- Carries a plastic worm wheel and turns a wet mop pad at up to 127 rpm.
- Datum: the wheel's mid-plane, z = 0, with the pad below.
- The wheel's hub is 12 mm high, centred on z = 0, and is moulded onto the shaft.
- Two ball bearings with 8 mm bores sit at z = 8 to 13 and z = -8 to -13. Their inner rings turn with the shaft and their outer rings slide in the housing.
- The pad's hub fits from below: an 8.00 mm round bore from z = -13 to -22.5, then a hexagonal hole, 7.00 mm across flats, to z = -31.5. It is removable, and an M4 screw from below pulls it up against the lower bearing's inner ring.
- Peak torque 1 N m; tilting moment at the lower bearing 3.1 N m.
- Water and detergent reach the lower end.
- 120,000 a year.

Water at the lower end calls for stainless steel, and 303 cuts cleanly. The shaft is turned in one chucking so that its diameters run true to each other; the hexagon is milled and the seats are ground afterwards.

The middle is 10 mm across from z = -8 to 8. Its ends are the shoulders for both bearings, and a knurl on it grips the moulded wheel. The bearing seats are 8.008 mm, a light press for inner rings that turn under a load that stands still. Bending there is 3,100 N mm / (π x 8³ / 32) = 62 MPa, far below yield.

Below the bearing the diameter drops to 7.94 mm, so the hub slides on by hand and is centred with 0.06 mm of play. The last 9 mm is a hexagon, 6.94 mm across flats, for the torque. The end stops 0.5 mm short of the hub's lower face, so that the M4 screw clamps the hub and not the shaft. The thread is 10 mm deep.

The part in CadQuery (millimetres):

```python
"""Output shaft. Here the wheel's mid-plane is at z = 51, with the pad below; the knurl is drawn smooth."""

import math
import cadquery as cq

PILE_T, FILLING_T, BACKING_T = 3, 3, 1
RIM_PROUD = 0.5
BACKING_Z = RIM_PROUD + PILE_T + FILLING_T
TANK_H = 12
TANK_Z = BACKING_Z + BACKING_T
PLATE_Z = TANK_Z + TANK_H
HEX_AF, HEX_TOP, HUB_PLAY = 7, 28.5, 0.06
SHAFT_Z = PLATE_Z + 0.5
WORM_Z = 51
BOX_ROOM = 8
BEARING_BORE = 8
BEARING_W = 5
SEAT_D = BEARING_BORE + 0.008
SHOULDER_D = 10
SHAFT_TAP = 10
HUB_TOP = WORM_Z - BOX_ROOM - BEARING_W

SHAFT_TOP, SEAT_Z, PILOT_D = WORM_Z + BOX_ROOM + BEARING_W, HUB_TOP + 0.3, BEARING_BORE - HUB_PLAY


def cylinder(low, high, d):
    """A round length of the shaft, or of its bore, from low to high along Z."""
    return cq.Workplane("XY", origin=(0, 0, low)).circle(d / 2).extrude(high - low)


def make_output_shaft():
    shaft = (
        cylinder(SHAFT_Z, SEAT_Z, PILOT_D)
        .union(cylinder(SEAT_Z, SHAFT_TOP, SEAT_D))
        .union(cylinder(WORM_Z - BOX_ROOM, WORM_Z + BOX_ROOM, SHOULDER_D))
        .faces("<Z or >Z")
        .edges()
        .chamfer(0.4)
    )
    around_hex = (
        cq.Workplane("XY", origin=(0, 0, SHAFT_Z))
        .circle(SHOULDER_D)
        .polygon(6, (HEX_AF - HUB_PLAY) / math.cos(math.pi / 6))
        .extrude(HEX_TOP + 0.5 - SHAFT_Z)
    )
    return (
        shaft.cut(around_hex)
        .cut(cylinder(SHAFT_Z, SHAFT_Z + SHAFT_TAP, 4))  # M4
        .cut(cylinder(SHAFT_Z, SHAFT_Z + SHAFT_TAP + 2.5, 3.3))
        .faces("<Z")
        .edges(cq.selectors.RadiusNthSelector(0))
        .chamfer(0.3)
    )


result = make_output_shaft()
```
